On our paint turntable a crossbeam lies square across the end of each swing arm. This piece joins the two.

Both are steel box tubes 140 mm wide with 6 mm walls, which can be tapped. The arm's top face and the crossbeam's underside are 20 mm apart. A drive shaft rises through the crossing, and its coupling, gearbox screws and belts need a clear circle of 100 mm round that axis. A fitter must be able to lift the crossbeam off as a finished unit, with its inside closed up.

The crossbeam weighs about 70 kg loaded. When the table runs into its end stop, the joint sees 1.5 kN sideways, 250 N m of twist about the shaft and 250 N m of tipping. Solvent paint mist all round. We need 80 a year.

A flat ring fills the 20 mm gap: S235, laser-cut, 200 mm outside and 120 inside, so the 100 mm circle stays clear.

The tubes cross, and each leaves part of the ring uncovered. Four 6.6 mm holes at ±28 and ±83 take M6 screws down into the arm, with their heads beside the crossbeam. Four more, turned by 90°, take screws up into the crossbeam, with their heads beside the arm. All eight can be reached from outside.

The holes lie 87.6 mm from the shaft. In the stop, twist gives 250 / (4 × 0.0876) = 713 N a screw and the side force 375, together 1.09 kN at most. An M6 tightened to 9 kN holds about 1.35 kN by friction at 0.15. Tipping over the arm's edge pulls at most 250 / (2 × 0.088) = 1.4 kN on a screw, so the joint stays shut.

Beyond the holes 9 mm of steel remains to the rim. The holes are drilled, since 6.6 mm is too small to laser-cut cleanly through 20 mm of steel.

CAD program (build123d, mm):

```python
"""Joint ring."""

from build123d import *

CLEAR = {3: 3.4, 4: 4.5, 5: 5.5, 6: 6.6, 8: 9, 10: 11, 12: 13.5}
JOINT_D, JOINT_BORE, JOINT_T = 200, 120, 20
JOINT_DOWN = [(x, y) for x in (-28, 28) for y in (-83, 83)]
JOINT_UP = [(y, x) for x, y in JOINT_DOWN]
DOWN = (Align.CENTER, Align.CENTER, Align.MAX)
CUT = Mode.SUBTRACT


def on(way, level, points=((0, 0),)):
    """Places on the face at that level which looks along way ("+X" to "-Z"); points give the other two coordinates."""
    k = "XYZ".index(way[1])
    out = tuple((1 if way[0] == "+" else -1) * (i == k) for i in range(3))
    return [Location(Plane((*p[:k], level, *p[k:]), (0, 1, 0) if k == 0 else (1, 0, 0), out)) for p in points]


def holes(places, d, depth):
    with Locations(*places):
        Cylinder(d / 2, depth, align=DOWN, mode=CUT)


with BuildPart() as ring:
    with BuildSketch():
        Circle(JOINT_D / 2)
        Circle(JOINT_BORE / 2, mode=CUT)
    extrude(amount=JOINT_T)
    holes(on("+Z", JOINT_T, JOINT_DOWN + JOINT_UP), CLEAR[6], JOINT_T)

result = ring.part
```
